The palm-side handle of one-hand pruning shears takes a 300 N squeeze at x = 102 (from the pivot, x toward the tail, y toward the palm, z = 0 where the blades touch), in rain and sap; 400,000 are needed a year. It must hold a steel tang, z = -0.2 to 3.2, that runs bent between y = 5 and 24 to x = 98; seat a coil spring, 8.4 mm outside and 6.6 inside, at (33, 13), whose far end swings 35°; and meet the other handle's stop pad on y = 1 at x = 41 to 46 with 700 N. Along a line through the pivot raised 17° from x it guides a 2.5 mm thick lock bar, 5 to 12.3 mm above that line, and a thumb slider with a sole at 12.8 mm, lips 9 mm apart, a post into the bar and two springy leaves reaching down to -0.5 mm at z = ±5.9; both move 3.8 mm and must click to either end, and the tail must hang on a 3 mm nail. The bar lies on a 4 mm stud that stands 1.9 mm off the tang's face at z = -0.2, 24 mm along the raised line and 3 mm above it; ahead of the stud the bar's nose reaches down to 1 mm above the line and draws into the handle's front when unlocked.

PA6-GF30 is moulded straight round the tang, so there are no rivets and the tang's bends lock it in. The body is about 16 mm thick with a rounded back, a thumb shoulder and three grip grooves.

- **Slider:** a rail with a 10 mm head over an 8.6 mm neck gives each lip 0.5 mm to hold. The post's slot ends the travel both ways.
- **Click:** a V 1.1 mm high in each leaf slot spans the whole 3.8 mm, so there is no resting place between the ends. Its top slopes back to lead the leaf in.
- **Lock bar:** the channel's roof lies close over the bar's tail and takes its upward push. A shaft drains the channel to the inner side.
- **Spring:** a 6 mm peg, 7 mm at its root, grips the end coil. The pocket's front leans out 16° for the bowed spring.
- **Moulding:** ribbed hollows keep the walls even. Side cores with 0.6° of draft form them.
- **Tail:** a rounded eye passes an 8 mm circle below the handle's underside, because an ordinary 3 mm nail has a head of about 7 mm; an opening 4 mm across would take the shank but not the head. The loop round it is 2.4 mm wide and stays 4 mm clear of the other handle when the stop pad lands.

CAD program (FreeCAD, mm):

```python
"""Upper handle."""

import FreeCAD as App
import Part
from FreeCAD import Vector
from math import cos, radians, sin, tan

DRAFT, CORE_DRAFT = 1.5, 0.6


def turned(x, y, angle):
    a = radians(angle)
    return x * cos(a) - y * sin(a), x * sin(a) + y * cos(a)


LOCK_ANGLE, TRAVEL = 17, 3.8
SEAT_Y, GROOVE_Y, RAIL_Y, BLOCK_Y, BLOCK_X = 12.6, 13.8, 14.7, 15.1, 36.9
SLIDER_X = 27
SLIDER_SOLE = 15.4
RAIL_W = 10
LIP = 0.5
PLAY = 0.2
STUD_X, STUD_Y, STUD_D, STUD_H = 24, 3, 4, 1.9
STUD_AT = turned(STUD_X, STUD_Y, LOCK_ANGLE)
BAR_T, BAR_LOW, BAR_HIGH, BAR_END = 2.5, STUD_Y + STUD_D / 2, 12.3, 38.5  # the tail bears up under the channel's roof
NOSE_LOW = 1
POST_FROM, POST_TO, POST_END = -5.7, -1.9, 10.8
LEAF_X = -1
LEAF_Z = 5.9
LEAF_END = -0.5
LEAF_ROOT = (3, 1.9, 0.1)
LEAF_PRELOAD, HUMP_RISE, HUMP_H, HUMP_LEAD = 0.06, 1.1, 1.3, 3
LIP_Z = RAIL_W / 2 - LIP
SPRING_X, SPRING_D, WIRE = 33, 8.4, 0.9
SPRING_HIGH = 13
PEG_H, PEG_GRIP, PEG_TIP, POCKET_W, POCKET_LEAN = 6, 0.4, 5, 9.4, 16
HOOK_T = 3.2
HOOK_STOCK, GROUND_TO = 0.2, 18.5  # the inner face is ground as far as the blade sweeps
HOOK = [
    (-11, 8.6, 13), (-11.3, -14.4, 6), (-30, -28.1, 45), (-50.3, -25.3, 1),
    (-50.1, -30.2, 1), (-31, -32.6, 95), (-9, -27.3, 4), (-4.6, -20.2, 5), (9, -17.3, 20), (17.7, -4, 16), (15.6, 5.9, 2), (19.2, 6.4, 1.5),
    (21.3, 5.1, 2), (25.5, 5.3, 3), (27.4, SPRING_HIGH, 1.6), (39, SPRING_HIGH, 2), (43, 11, 6), (70, 13.3, 50),  # tang
    (98, 13, 2), (97, 18, 2), (70, 19.8, 50), (44.5, 18, 6), (38, 24.2, 2), (16.5, 17.3, 3),  # tang
    (13, 17.7, 2), (4, 15.5, 30),
]
FORM_Z = 9
UPPER_RIDGE, UPPER_SLOPES = [(0, 2.5, 7.8), (20, 7, 7.8), (40, 11, 7.8), (60, 11.5, 7.9), (85, 11, 8), (115, 7, 7.9), (145, -1, 7.5)], (7, 2.5)
UPPER_FACE = 1
UPPER_BACK = [(35, 31), (40, 24.7), (43, 22.3), (48, 21.2), (60, 23), (73, 23.7), (90, 22.6), (105, 20.2), (120, 16.5), (141, 9.2)]
UPPER_EDGES = [
    ([turned(x, 15.8, LOCK_ANGLE) for x in (12, 48)], (6.5, 14, 3.3)),  # top of the head
    ([(31.5, 26.3), (36, 27.4), (41.5, 25.2)], (5.4, 7, 4.5)),  # thumb shoulder
    (UPPER_BACK, (6, 12, 7)),
    ([(133.5, 13.5), (136.3, 10.8), (137, 8), (135, 3.8), (129, -2)], (6, 2.5, 1.5)),  # tail
    ([(136, -0.8), (125, 2.6), (115, 5.1), (100, 7.6), (85, 9), (70, 9.1), (60, 8.6), (54, 7.9), (50, 5.3), (47.8, 1), (47.3, -2)], (5, 6, 0.8)),  # underside
    ([(50, UPPER_FACE), (18, UPPER_FACE)], (6.2, 3, 0.8)),
    ([(21, -2), (20.3, 2.5), (18.3, 8.5), (14.7, 14), (11.9, 17.7), (10.2, 22)], (6.9, 3, 1.2)),  # front
]
EYE = [(109, 7.3, 0), (115.4, 5, 2.5), (119.7, -8.4, 5), (128.9, -8.4, 5), (134.6, 4.9, 1), (120, 8, 0)]
EYE_HOLE = [(117.9, 5, 0.8), (121.4, -5.9, 3), (127.3, -5.9, 3), (130.8, 2.3, 0.8)]  # passes an 8 mm circle below the underside, for a nail's head
THUMB_GROOVES = (51, 3, 0.6)
GROOVE_PITCH = 3.1
GROOVE_SWEEP = 12
EYE_T = 3.2
CORE_L = 35
CORE_ANGLE = LOCK_ANGLE - CORE_DRAFT  # all side cores of the upper handle draw along or square to this
UPPER_HOLLOWS = [
    (*turned(41.1, BAR_LOW + 2, LOCK_ANGLE), *turned(43.8, BAR_LOW + 2, LOCK_ANGLE), -3.6, -0.9),  # drains the lock bar's channel
    *[(*floor, -4, 1.6) for floor in [(42.3, 17.3, 58.5, 18), (60.7, 18.2, 77, 18.4), (79.2, 18.3, 95.3, 17.2)]],  # beside the tang
    (44.5, 9.3, 56, 10.3, -3.7, 3.7), (98.6, 17.8, 111.3, 15.2, -3.8, 3.8),  # under and behind the tang
    *[(*floor, z, z + 1.6) for floor in [(114, 14.8, 120, 13.2), (122.3, 12.5, 133.5, 9)] for z in (-3.9, 2.3)],  # beside the eye
]
LOCK = Vector(0, 0, 0), Vector(0, 0, 1), LOCK_ANGLE


def outline(corners, plane=App.Placement()):
    """A closed polyline through corners (x, y, radius)."""
    turns = []
    for i, (x, y, radius) in enumerate(corners):
        corner = Vector(x, y, 0)
        turn = [corner]
        if radius:
            back = (Vector(*corners[i - 1][:2]) - corner).normalize()
            ahead = (Vector(*corners[(i + 1) % len(corners)][:2]) - corner).normalize()
            half = back.getAngle(ahead) / 2
            start, end = corner + back * (radius / tan(half)), corner + ahead * (radius / tan(half))
            middle = corner + (back + ahead).normalize() * (radius / sin(half) - radius)
            turn = [start, middle, end]
        turns.append([plane.multVec(p) for p in turn])
    edges = []
    for turn, following in zip(turns, turns[1:] + turns[:1]):
        if len(turn) == 3:
            edges.append(Part.Arc(*turn).toShape())
        edges.append(Part.makeLine(turn[-1], following[0]))
    return Part.Wire(edges)


def prism(wire, height):
    return Part.Face(wire).extrude(Vector(0, 0, height))


def spline(points):
    curve = Part.BSplineCurve()
    curve.interpolate([Vector(x, y, 0) for x, y in points])
    return curve.toShape()


def place_at(path, x):
    """The parameter at which a path reaches that x."""
    low, high = path.FirstParameter, path.LastParameter
    for _ in range(40):
        middle = (low + high) / 2
        if path.valueAt(middle).x < x:
            low = middle
        else:
            high = middle
    return low


def across(path, u):
    """The plane square to a path: x to its right, y along z."""
    along, up = path.tangentAt(u), Vector(0, 0, 1)
    return App.Placement(path.valueAt(u), App.Rotation(along.cross(up), up, along * -1))


def facing(at, draw):
    """The plane that faces along draw, with its x along z."""
    up = Vector(0, 0, 1)
    return App.Placement(at, App.Rotation(up, draw.cross(up), draw))


def section_at(x):
    """The plane across the handle at x: its x along y, its y along z."""
    return App.Placement(Vector(x, 0, 0), App.Rotation(Vector(0, 1, 0), Vector(0, 0, 1), Vector(1, 0, 0)))


def beyond(at, normal):
    """All that lies on one side of a plane."""
    return Part.makeCylinder(200, 300, at, normal)


def make_counter_blade():
    blade = prism(outline(HOOK), HOOK_T + HOOK_STOCK).translated(Vector(0, 0, -HOOK_STOCK))
    ground = Part.makeBox(80, 80, HOOK_STOCK, Vector(GROUND_TO - 80, -40, -HOOK_STOCK))
    # the stud is half sheared; the handle covers its pit
    pit = Part.makeCylinder(STUD_D / 2, STUD_H, Vector(*STUD_AT, HOOK_T - STUD_H))
    stud = Part.makeCylinder(STUD_D / 2, STUD_H, Vector(*STUD_AT, -HOOK_STOCK - STUD_H))
    return blade.cut(ground).cut(pit).fuse(stud)


def edge_form(points, land, reach, radius):
    """The waste along one edge of a handle: it leaves a drafted land, a radius and a flank on each side."""
    path = spline(points)
    half = [(land * tan(radians(DRAFT)), land, radius), (reach, FORM_Z, 0), (-1.5, FORM_Z, 0)]
    form = outline([(0, 0, 0), *half, *[(x, -z, r) for x, z, r in half[::-1]]], across(path, path.FirstParameter))
    return Part.Wire([path]).makePipeShell([form], True, False, 1)


def grip(ridge, slopes, edges):
    """A handle's outer body: a slab with two facets a side, cut out by the forms of its edges."""
    forms = [edge_form(points, *form) for points, form in edges]
    below, above = (24 * tan(radians(s)) for s in slopes)
    sections = []
    for x, y, w in ridge:
        half = [(y - 24, w - below, 0), (y, w, 0), (y + 24, w - above, 0)]
        sections.append(outline([*[(v, -z, r) for v, z, r in half], *half[::-1]], section_at(x)))
    slab = Part.makeLoft(sections, True, False, False, 8).cut(forms)
    return min(slab.Solids, key=lambda s: s.Volume)  # the larger solid is the waste round it


def grooves(points, first, count, radius):
    """Grip grooves across an edge, which run out down its sides."""
    path = spline(points)
    sunk = App.Placement(Vector(GROOVE_SWEEP - radius / 4, 0, 0), App.Rotation(Vector(0, 0, 1), 130))
    marks = []
    for k in range(count):
        groove = Part.makeTorus(GROOVE_SWEEP, radius, Vector(0, 0, 0), Vector(0, 0, 1), 0, 360, 100)
        groove.Placement = across(path, place_at(path, first + k * GROOVE_PITCH)) * sunk
        marks.append(groove)
    return marks


def drafted(at, draw, z0, z1, y0, y1, length, sink=0, radius=0):
    """A block that grows along draw with the cores' draft. Its sides are given in the plane that faces along draw."""
    ends = []
    for height in (-sink, length):
        grow = height * tan(radians(CORE_DRAFT))
        r = radius + grow if radius else 0
        low, high, left, right = z0 - grow, z1 + grow, y0 - grow, y1 + grow
        corners = [(low, left, r), (high, left, r), (high, right, r), (low, right, r)]
        ends.append(outline(corners, facing(at + draw * height, draw)))
    return Part.makeLoft(ends, True)


def hollow(draw, x0, y0, x1, y1, z0, z1):
    """A drafted pocket that opens from its rounded floor along draw."""
    a, b = Vector(x0, y0, 0), Vector(x1, y1, 0)
    half = abs((b - a).cross(draw).z) / 2
    pocket = drafted((a + b) * 0.5, draw, z0, z1, -half, half, CORE_L, sink=6, radius=min((z1 - z0) * 0.45, 1.4))
    pocket = pocket.common(beyond(a, Vector(y0 - y1, x1 - x0, 0) * draw.y)).Solids[0]
    floor = min(pocket.Faces, key=lambda f: f.CenterOfMass.dot(draw))
    return pocket.makeFillet(min((z1 - z0) * 0.3, 0.8), floor.Edges)


def inner_core():
    """The ribbed hollows of a handle, and the spring's pocket round its peg. The pocket's front leans out, where the open spring bends."""
    draw = Vector(*turned(0, -1, CORE_ANGLE))
    pocket = hollow(draw, SPRING_X - 12, SPRING_HIGH, SPRING_X + POCKET_W / 2, SPRING_HIGH, -POCKET_W / 2, POCKET_W / 2)
    root = Part.makeCircle((SPRING_D - 2 * WIRE + PEG_GRIP) / 2)
    tip = Part.makeCircle(PEG_TIP / 2, Vector(PEG_H * tan(radians(CORE_ANGLE)) / 2, 0, PEG_H))
    peg = Part.makeLoft([Part.Wire([root]), Part.Wire([tip])], True)
    peg.Placement = App.Placement(Vector(SPRING_X, SPRING_HIGH, 0), App.Rotation(Vector(1, 0, 0), 90))
    front = beyond(Vector(SPRING_X - POCKET_W / 2 + 0.2, SPRING_HIGH, 0), Vector(*turned(1, 0, -POCKET_LEAN)))
    core = pocket.common(front).cut(peg)
    for row in UPPER_HOLLOWS:
        core = core.fuse(hollow(draw, *row))
    return core


def mirrored(half):
    """A section across the lock from its near half, as corners (y, z, radius)."""
    return Part.Face(outline([*half, *[(y, -z, r) for y, z, r in half[::-1] if z]], section_at(BLOCK_X)))


def upper_body():
    front, back = SLIDER_X - SLIDER_SOLE / 2 - 0.1, SLIDER_X + SLIDER_SOLE / 2 + TRAVEL + 0.1
    foot, neck, head = SEAT_Y - 1, LIP_Z - PLAY, RAIL_W / 2
    # the bevel leads the slider's lips in
    rail = mirrored(
        [(foot, neck, 0), (GROOVE_Y, neck, 0), (GROOVE_Y, head, 0), (GROOVE_Y + 0.15, head, 0), (RAIL_Y, LIP_Z + 0.05, 0), (RAIL_Y + 0.1, 0, 0)]
    ).extrude(Vector(front - 1.7 - BLOCK_X, 0, 0))
    block = mirrored([(foot, head, 0), (BLOCK_Y - 0.1, head, 0.6), (BLOCK_Y, 0, 0)]).extrude(Vector(back + 2.5 - BLOCK_X, 0, 0))
    eye = prism(outline(EYE), EYE_T).cut(prism(outline(EYE_HOLE), EYE_T))
    rims = [e for e in eye.Edges if e.BoundBox.ZLength < 0.1]
    eye = eye.makeFillet(0.7, rims).translated(Vector(0, 0, -EYE_T / 2))
    seat = prism(
        outline([(front, SEAT_Y, 0), (back, SEAT_Y, 0), (back + 2.8, SEAT_Y + 4, 0), (front - 2.8, SEAT_Y + 4, 0)]), 2 * FORM_Z
    ).translated(Vector(0, 0, -FORM_Z))
    body = grip(UPPER_RIDGE, UPPER_SLOPES, UPPER_EDGES)
    for mark in grooves(UPPER_BACK, *THUMB_GROOVES):
        body = body.cut(mark)
    return body.cut(seat.rotated(*LOCK)).fuse(rail.fuse(block).rotated(*LOCK)).fuse(eye)


def upper_cores():
    """The upper handle's rooms: inner hollows, the lock bar's channel, and the slots for the slider's post and leaves."""
    end, wide = BAR_END + TRAVEL + 0.7, 2 * (HOOK_STOCK + BAR_T + 2 * PLAY)
    # the channel's floor lies along the travel; its roof starts close over the bar's tail and rises 1.2 degrees toward the mouth
    # the channel is deeper ahead of the stud
    draw = Vector(*turned(-1, 0, -CORE_DRAFT))
    tail = drafted(Vector(end, 0, 0), draw, -wide / 2, wide / 2, BAR_LOW, BAR_HIGH, 60)
    nose = drafted(Vector(STUD_X, 0, 0), draw, -wide / 2, wide / 2, NOSE_LOW - 0.4, BAR_HIGH, 60)
    channel = tail.fuse(nose).common(beyond(Vector(0, 0, 0), Vector(0, 0, -1)))

    wall, middle = LEAF_Z + PLAY, LEAF_X + TRAVEL / 2
    leaf = (LEAF_X - LEAF_ROOT[0] / 2 - 0.1, LEAF_X + LEAF_ROOT[0] / 2 + TRAVEL)
    draw = Vector(*turned(0, 1, -CORE_DRAFT))
    slots = drafted(Vector(SLIDER_X, POST_END, 0), draw, -wide / 2 - 0.2, 0.3, POST_FROM, POST_TO + TRAVEL, 40)
    floor = Vector(SLIDER_X, LEAF_END - 0.3, 0)
    for z0, z1 in [(-wall, 0.1 - wide / 2), (HOOK_T - 0.03, wall)]:  # the leaves' slots drain into the spring's pocket
        slots = slots.fuse(drafted(floor, draw, z0, z1, *leaf, 40))
    crest = LEAF_Z - LEAF_PRELOAD - HUMP_RISE
    for side in (-1, 1):  # the top of each V slopes back into the wall and leads the leaf's tip in
        sections = []
        for height, z in [(0, crest), (HUMP_H, crest), (HUMP_H + HUMP_LEAD, wall + 0.1)]:
            corners = [(side * z, middle, 0), *[(side * (z + 2 * HUMP_RISE), middle + k * TRAVEL, 0) for k in (side, -side)]]
            sections.append(outline(corners, facing(floor + draw * height, draw)))
        slots = slots.cut(Part.makeLoft(sections, True, True))
    return inner_core(), channel.rotated(*LOCK), slots.rotated(*LOCK)


body, rooms = upper_body(), [make_counter_blade(), *upper_cores()]
result = body.cut(rooms).removeSplitter()
Part.show(result)
```
